- Connects the removable working head of a benchtop homogenizer to its drive.
- Heights start at the lower face of the drive socket, which is stainless steel 304 and 35 mm across there. Above it the socket has a 23 mm bore to +4.5 mm, then an M22 × 1.5 left-hand thread to +15 mm.
- A 304 tube, 16 mm outside and 12 mm inside, ends at -19 mm. It is never taken off the collar.
- A sealed ball bearing, 16 mm across and 5 mm wide, has its underside at -16 mm. It carries a shaft that is 10 mm across below it, and both lift out upward for cleaning.
- Above the bearing, parts up to 14 mm across turn.
- With the head off, a spanner must reach the shaft's flats, from +12.5 to +17.5 mm.
- Running drag is at most 0.68 N m, clockwise from above. Unscrewing by hand takes 1.5 N m.
- Autoclave at 121 °C.
- 1,000 a year.

The collar must centre the head, hold its bearing and survive the autoclave. I turn it from stainless steel 304, which also welds to the 304 tube.

- **Socket end:** a 22.95 mm spigot, 3 mm long, centres the head in the 23 mm bore. The left-hand thread pulls the shoulder tight, and drag tightens it further. Dry 304 can gall on the socket's 304, so the thread gets food-grade grease after each autoclaving. The nose stops at +12.5 mm, where the spanner flats start.
- **Bearing:** a 16 mm bore, made to H7 (0 to +0.018 mm) as a sliding fit, opens to 16.5 mm above, so the bearing slides in easily and the 14 mm turning parts have 1.25 mm clearance. A ledge with a 14 mm hole supports 1 mm of the outer ring.
- **Tube:** it enters a 16.05 mm bore 10 mm deep. The TIG weld is at the bottom edge, 34.5 mm from the thread, to keep heat away from it.
- **Grip:** the outside is a plain 32 mm. Unscrewing needs 1,500 / 16 = 94 N of friction from the hand.
- **Thinnest wall:** 1.65 mm at the thread relief, where 1.5 N m gives 1,500 × 9.9 / 7,810 = 1.9 MPa in torsion.

CAD program (CadQuery, mm):

```python
"""Collar, the right way up.

z = 0 is its lower edge, 29 mm below the socket's lower face.
HEAD_BEARING_Z and COLLAR_Z are heights from a level 25 mm above that face.
"""

import cadquery as cq

SOCKET_L = 25
COLLAR_L = 29
COLLAR_SEAT = 10
COLLAR_NOSE = 12.5
HEAD_BEARING_D = 16
HEAD_BEARING_Z = -41
TUBE_D = 16
COLLAR_Z = -SOCKET_L - COLLAR_L
COLLAR_TOP, COLLAR_FLOOR = COLLAR_L + COLLAR_NOSE, HEAD_BEARING_Z - COLLAR_Z
# (diameter, z) up the outside and up the inside
COLLAR = ([(32 - 2 * 1.5, 0), (32, 1.5), (32, COLLAR_L - 0.5), (32 - 2 * 0.5, COLLAR_L),
           (22.95, COLLAR_L), (22.95, COLLAR_L + 3), (19.8, COLLAR_L + 3), (19.8, COLLAR_L + 5.5),
           (22, COLLAR_L + 5.5), (22, COLLAR_TOP - 1), (22 - 2 * 1, COLLAR_TOP)],
          [(TUBE_D + 0.05, 0), (TUBE_D + 0.05, COLLAR_SEAT), (14, COLLAR_SEAT), (14, COLLAR_FLOOR), (HEAD_BEARING_D, COLLAR_FLOOR),
           (HEAD_BEARING_D, COLLAR_FLOOR + 6), (HEAD_BEARING_D + 0.5, COLLAR_FLOOR + 7), (HEAD_BEARING_D + 0.5, COLLAR_TOP)])


def turned(outside, inside):
    half_section = [(d / 2, z) for d, z in outside + inside[::-1]]
    return cq.Workplane("XZ").polyline(half_section).close().revolve(360, (0, 0, 0), (0, 1, 0))


result = turned(*COLLAR)
```
